Design the back of a round surgical lamp head that gives off 42 W and may have no fan. Heights are from the head's pivot axis, radii from its centre. The front rim overlaps the back with an inside radius of 242.7 mm, and a foam gasket between them should be squeezed to 2 mm; six M3 screws come in through the rim, 1 mm below the axis, at 30, 90, 150 degrees and so on from the pivot. Four M4 threaded spacers end at 49 mm, on a 21 × 15 mm rectangle about the centre, and a frame inside reaches 24 mm high out to a radius of 223 mm. The pivot's neck, 28 mm across, leaves sideways through a foam seal that wants 4 mm all round. Disinfectant must run off. We build 1,000 heads a year.

The back is also the radiator, so it is aluminium. Its 0.18 m² sheds 42 W at a rise of about 42 / (0.18 × 10) = 23 K.

At 1,000 a year a round shell is worth a spinning mandrel but hardly a drawing die. I use 5052 sheet, 1.5 mm thick, with one wall and no undercut, so it comes off the mandrel. The crown is flat where it rests on the spacers at 49 mm. From there it falls 14 mm toward the shoulder, which drains all but the middle and still clears the frame. The skirt's outside radius is 240.7 mm, which leaves the gasket its 2 mm.

A 36 mm wide notch, 18 mm above the pivot's axis, gives the neck seal its 4 mm. Six 4.2 mm holes in the skirt take clinch nuts, as the sheet is too thin for M3 threads. Four 4.5 mm holes in the crown take the spacer screws. The outside is powder coated.

The part in CadQuery (millimetres):

```python
"""Rear shell."""

import cadquery as cq

HEAD_D = 500
BAND_Z = (-8, 14)
SHELL_T, SHELL_R, SHELL_CROWN = 1.5, 239.2, 49
SHELL_LINE = [(0, SHELL_CROWN), (60, SHELL_CROWN, 200), (216, 35, 50), (SHELL_R, 18, 8), (SHELL_R, BAND_Z[0])]
LAP_SCREWS = range(30, 360, 60)
LAP_Z = -1
NOTCH_W = 36
COLUMN_SCREWS = [(x, y) for x in (-10.5, 10.5) for y in (-7.5, 7.5)]


def outline(corners):
    """A sketch from corners (x, y) or (x, y, radius)."""
    flat = [c[:2] for c in corners]
    sketch = cq.Sketch().polygon(flat + flat[:1])
    for x, y, *radius in corners:
        if radius:
            sketch = sketch.reset().vertices(cq.selectors.NearestToPointSelector((x, y, 0))).fillet(radius[0])
    return sketch.reset()


def wall(line, t):
    """The half section of a shell: t to the left of a line of corners."""
    flat = [cq.Vector(*c[:2]) for c in line]
    steps = [(b - a).normalized() for a, b in zip(flat, flat[1:])]
    normals = [cq.Vector(-s.y, s.x) for s in steps]
    other = []
    for corner, at, a, b in zip(line, flat, normals[:1] + normals, normals + normals[-1:]):
        at = at + (a + b) * (t / (1 + a.dot(b)))
        other.append((at.x, at.y, *(r - t if a.cross(b).z > 0 else r + t for r in corner[2:])))
    return [*line, *other[::-1]]


part = cq.Workplane("XZ").placeSketch(outline(wall(SHELL_LINE, SHELL_T))).revolve(360, (0, 0, 0), (0, 1, 0))

# Room for the pivot housing's neck
notch = cq.Workplane("XY", origin=(HEAD_D / 2, 0, BAND_Z[0])).box(
    60, NOTCH_W, NOTCH_W / 2 - BAND_Z[0], centered=(True, True, False)
)
part = part.cut(notch)

lap_hole = cq.Workplane("YZ", origin=(SHELL_R + SHELL_T, 0, LAP_Z)).circle(4.2 / 2).extrude(3, both=True)
for angle in LAP_SCREWS:
    part = part.cut(lap_hole.rotate((0, 0, 0), (0, 0, 1), angle))

column_holes = (
    cq.Workplane("XY", origin=(0, 0, SHELL_CROWN + SHELL_T))
    .pushPoints(COLUMN_SCREWS)
    .circle(4.5 / 2)
    .extrude(3, both=True)
)
part = part.cut(column_holes)

result = part
```
